- Closes the housing of an indexing table and guides the top of its spindle.
- Datum: spindle axis, housing's top face z = 0, front toward −y.
- Housing: square front and sides 89 mm from the axis, round rear of radius 89; a cylinder plate stands against its left side at x = −88 and rises above it.
- Fixings: M4 threads at (±82, −62), (±60, −84), and on radius 83.5 at 10°, 65°, 115°, 170°; 5 mm dowels on that radius at 30° and 150°.
- Ball bearing 72 mm outside, z −10 to −1, free to slide; up to 2.8 kN radially.
- Wave spring above it, 1.5 mm high, pushing up with 150 N.
- Shaft seal 55 × 72 × 8 above the spring.
- The 180 mm dial turns overhead: underside z = 6, with a recess 94 mm wide up to z = 11.
- Chips and oil mist outside. 300 a year.

The bearing, spring and seal, with a lip between them, need 20 mm of height, yet only 6 mm is free under the dial's rim. So the cover is a 5 mm plate with a 90 mm boss that rises into the dial's recess. It leaves 1 mm above and 2 mm around, a narrow way in for chips. Sand-cast iron gives plate and boss in one piece, milling finishes its faces, and boring the seats.

The bearing's bore is 72.02 mm, so the outer ring can slide under the spring, with 9 mm of iron round it. A lip 1.5 mm thick, open to 64 mm, carries the spring below and the seal above.

Two dowels place the bore. They stand 145 mm apart and 42 mm behind the axis, so a sideways load also turns the cover, with 2,800 × 42 / 145 = 811 N on each. If one dowel took this and the whole 2.8 kN, its shear would be at most (2,800 + 811) / 19.6 = 184 MPa, which a hardened pin bears easily. The four rim screws lie under the dial, with 1 mm to spare, so they are countersunk. The front corners lie outside it and have plain 4.5 mm holes. The left edge stops 0.2 mm short of the cylinder plate.

The model, in FreeCAD:

```python
"""Cover. Here z = 0 lies 72 mm below the housing's top face, which is at WALL_TOP."""

import math
import FreeCAD as App
import Part
from FreeCAD import Vector

CAP = {4: (7, 4, 3, 0.7, 4.5, 8), 6: (10, 6, 5, 1, 6.6, 11), 10: (16, 10, 8, 1.5, 11, 16.5)}
LEAD = 0.5  # lead-in chamfer
SLIP = 0.02  # play of the bearing's outer ring, added to its seat
DOWEL_PLAY = 0.04
HALF = 89  # half the width, axis to front face, and radius of the round rear
CORNER_R = 3
WALL_TOP = 72
WALL = 10
LEFT_FACE = -88
COVER_T, COVER_GAP = 5, 0.2
COVER_TOP = WALL_TOP + COVER_T
COVER_BOSS_D, COVER_LIP_D, COVER_LIP_T = 90, 64, 1.5
CORNER_SCREWS = [(-82, -62), (-60, -84), (60, -84), (82, -62)]
RIM_R, RIM_SCREW_ANGLES, RIM_DOWEL_ANGLES = 83.5, (10, 65, 115, 170), (30, 150)
SINK_D = 9.2  # for ISO 10642 M4
DOWEL_D = 5
UPPER = (55, 72, 9)
SEAL = (55, 72, 8)
UPPER_Z = 62
WAVE_H = 1.5
SEAL_Z = UPPER_Z + UPPER[2] + WAVE_H + COVER_LIP_T
COVER_BOSS_TOP = SEAL_Z + SEAL[2]
UPPER_SEAT = UPPER[1] + SLIP


def polar(radius, angle):
    return radius * math.cos(math.radians(angle)), radius * math.sin(math.radians(angle))


RIM_SCREWS = [polar(RIM_R, a) for a in RIM_SCREW_ANGLES]
RIM_DOWELS = [polar(RIM_R, a) for a in RIM_DOWEL_ANGLES]


def at(points, z):
    return [Vector(x, y, z) for x, y in points]


def spun(*profile):
    """A solid of revolution about z from (radius, z) corners."""
    points = [Vector(radius, 0, z) for radius, z in profile]
    face = Part.Face(Part.makePolygon(points + points[:1]))
    return face.revolve(Vector(0, 0, 0), Vector(0, 0, 1), 360)


def hole(d, deep, mouth=None):
    """A hole down from z = 0 with a chamfered mouth."""
    edge = LEAD if mouth is None else (mouth - d) / 2
    return spun((0, 0), (d / 2 + edge, 0), (d / 2, -edge), (d / 2, -deep), (0, -deep))


def level(shape, z):
    return [e for e in shape.Edges if all(abs(v.Z - z) < 1e-3 for v in e.Vertexes)]


def plan(half, corner):
    """Square in front, round behind."""
    c = half - corner
    m = c + corner * math.sqrt(0.5)
    edges = [
        Part.LineSegment(Vector(-half, 0, 0), Vector(-half, -c, 0)),
        Part.Arc(Vector(-half, -c, 0), Vector(-m, -m, 0), Vector(-c, -half, 0)),
        Part.LineSegment(Vector(-c, -half, 0), Vector(c, -half, 0)),
        Part.Arc(Vector(c, -half, 0), Vector(m, -m, 0), Vector(half, -c, 0)),
        Part.LineSegment(Vector(half, -c, 0), Vector(half, 0, 0)),
        Part.Arc(Vector(half, 0, 0), Vector(0, half, 0), Vector(-half, 0, 0)),
    ]
    return Part.Face(Part.Wire([e.toShape() for e in edges]))


r, seal, lip = UPPER_SEAT / 2, SEAL[1] / 2, SEAL_Z - COVER_LIP_T

cover = plan(HALF, CORNER_R + 1).translated(Vector(0, 0, WALL_TOP)).extrude(Vector(0, 0, COVER_T))
cover = cover.cut(Part.makeBox(WALL, 3 * HALF, COVER_T + 2,
                               Vector(LEFT_FACE + COVER_GAP - WALL, -1.5 * HALF, WALL_TOP - 1)))
cover = cover.makeChamfer(LEAD, level(cover, COVER_TOP))

boss = Part.makeCylinder(COVER_BOSS_D / 2, COVER_BOSS_TOP - UPPER_Z, Vector(0, 0, UPPER_Z))
cover = cover.fuse(boss).removeSplitter()
cover = cover.cut(spun((0, UPPER_Z), (r + LEAD, UPPER_Z), (r, UPPER_Z + LEAD), (r, lip), (COVER_LIP_D / 2, lip),
                       (COVER_LIP_D / 2, SEAL_Z), (seal, SEAL_Z), (seal, COVER_BOSS_TOP - LEAD),
                       (seal + LEAD, COVER_BOSS_TOP), (0, COVER_BOSS_TOP)))

for p in at(CORNER_SCREWS, WALL_TOP - 1):
    cover = cover.cut(Part.makeCylinder(CAP[4][4] / 2, COVER_T + 2, p))
for p in at(RIM_SCREWS, COVER_TOP):
    cover = cover.cut(hole(CAP[4][4], COVER_T, mouth=SINK_D).translated(p))
for p in at(RIM_DOWELS, WALL_TOP):
    dowel_hole = hole(DOWEL_D + DOWEL_PLAY, COVER_T).rotated(Vector(0, 0, 0), Vector(1, 0, 0), 180)
    cover = cover.cut(dowel_hole.translated(p))

result = cover.removeSplitter()
Part.show(result)
```
